Steel eyes carry a catamaran's hulls on its middle frame. Each eye needs a seat in that frame which takes its bending and lets its reach be set.

Datum: the seat's mouth, depth inward.
- Eye: shank 19.95 mm across, 21 mm deep in the seat, then an M12×1.75 stud, 20 mm long. Reach is set in half turns.
- Load: 1.42 kN across the eye, at its pin, 54 mm outside the mouth.
- Frame: 15 mm plate of 6061, with a notch 30.2 mm wide and 42 mm deep; the seat becomes one with it.
- Damp air inside a closed shell.
- 320 a year.

The socket is welded into a 6061 frame, so it is 6061 too. It is a 42 mm length sawn from 30 mm bar, which drops into the notch. The bore is reamed after welding, so that heat cannot pull it out of round.

Bending and reach are kept apart. The 20 mm bore holds the plain shank on a slip fit and takes the side load. On about 19 mm of effective length the pressure peaks near 80 MPa at the mouth, which even weld-softened 6061 should bear. The wall there is 5 mm.

The bore is 25 mm deep for a 21 mm shank, which leaves the shank 4 mm to go further in. Beyond it an M12 thread runs through to the back and only sets the reach. The eye can be screwed out, but the 20 mm stud stops it on the way in: its tip lies 41 mm deep and the notch's floor 42 mm, so one half turn (0.9 mm) is all there is. The stud must be cut to 17 mm before the eyes are made. Two full turns inward (3.5 mm) are then free, and about 10 mm of thread still engage at the drawn reach. A countersink at the mouth leads the shank in.

The part in CadQuery (millimetres):

```python
"""Eye socket."""

import cadquery as cq

EYE_D = 20
EYE_THREAD = 12
EYE_SOCKET = (30, 42)
EYE_SOCKET_BORE = 25


def make_eye_socket():
    drill_d = EYE_D - 0.25
    socket = (
        cq.Workplane("XY")
        .circle(EYE_SOCKET[0] / 2)
        .circle(EYE_THREAD / 2)
        .extrude(EYE_SOCKET[1])
        .faces("<Z")
        .workplane()
        .circle(EYE_D / 2)
        .cutBlind(-EYE_SOCKET_BORE)
        .faces("<Z")
        .edges(cq.selectors.RadiusNthSelector(0))
        .chamfer(1)
    )
    # the drill's point
    point = (
        cq.Workplane("XZ")
        .moveTo(0, EYE_SOCKET_BORE)
        .lineTo(drill_d / 2, EYE_SOCKET_BORE)
        .lineTo(0, EYE_SOCKET_BORE + 0.3 * drill_d)
        .close()
        .revolve(360, (0, 0, 0), (0, 1, 0))
    )
    return socket.cut(point)


result = make_eye_socket()
```
